A generator's cooling fan is carried by this short shaft in one double-row ball bearing, 25 mm bore and 20.6 mm wide. Take the bearing's inner face, on the fan side, as datum. The fan's back plate, 2.5 mm thick with a 20.3 mm centre hole and three M6 bolts on a 20 mm radius, sits 18 mm from it. On the other side a belt pulley of 20 mm bore and 38 mm length bears against the bearing's inner ring, with a 6 × 25 mm key and an M8 end bolt. Its belt pulls sideways with up to 300 N, 45 mm from the datum. The fan takes 3 N·m at 2,110 rpm in hot air. 1,500 a year.

The pulley's end bolt can also hold the bearing, which saves a circlip. For that, the 25 mm seat ends 0.5 mm inside the bearing's outer face. The pulley hub then presses on the inner ring and clamps it against the 32 mm shoulder. The shaft's end stops 2 mm inside the pulley for the same reason.

On the fan side a flange, 56 mm across and 8 mm thick, takes three tapped M6 holes. A 20 mm spigot, 3 mm long, centres the fan's plate.

The belt acts 24.5 mm from the step to 20 mm, so 300 N gives about 9 MPa there. Stiffness and standard bores set the sizes, not strength. It is turned from C45 bar from both ends, with the bearing seat ground 0.01 mm over size, the keyway milled and the surface blackened.

CAD program (CadQuery, mm):

```python
"""Fan shaft."""

import cadquery as cq

KEY = 6
KEY_L = 25
KEY_FLOOR = 6.5
END_D = 20
END_L = 36
SHOULDER_D = 32
SEAT_D = 25
FAN_BEARING_W = 20.6  # 3205
FAN_FLANGE = 18
FAN_BOLT_R = 20

END_TAP = 22  # M8
FAN_START = -FAN_BEARING_W - END_L

# The shaft from its lower end up, with chamfered ends
shaft = (
    cq.Workplane("XY", origin=(0, 0, FAN_START))
    .circle((END_D - 0.03) / 2).extrude(END_L + 0.5)
    .faces(">Z").workplane().circle((SEAT_D + 0.01) / 2).extrude(FAN_BEARING_W - 0.5)
    .faces(">Z").workplane().circle(SHOULDER_D / 2).extrude(FAN_FLANGE - 8)
    .faces(">Z").workplane().circle(56 / 2).extrude(8)
    .faces(">Z").workplane().circle(END_D / 2).extrude(3)
    .faces("<Z or >Z").edges().chamfer(1)
)

end_tap = cq.Workplane("XY", origin=(0, 0, FAN_START)).circle(8 / 2).extrude(END_TAP)

# A slot along the shaft, on the +x side
keyway = (
    cq.Workplane("YZ", origin=(KEY_FLOOR, 0, FAN_START + END_L / 2))
    .slot2D(KEY_L, KEY, 90)
    .extrude(END_D)
)

bolt_holes = (
    cq.Workplane("XY")
    .polarArray(FAN_BOLT_R, 0, 360, 3)
    .circle(3)  # tapped M6
    .extrude(FAN_FLANGE + 5)
)

result = shaft.cut(end_tap).cut(keyway).cut(bolt_holes)
```
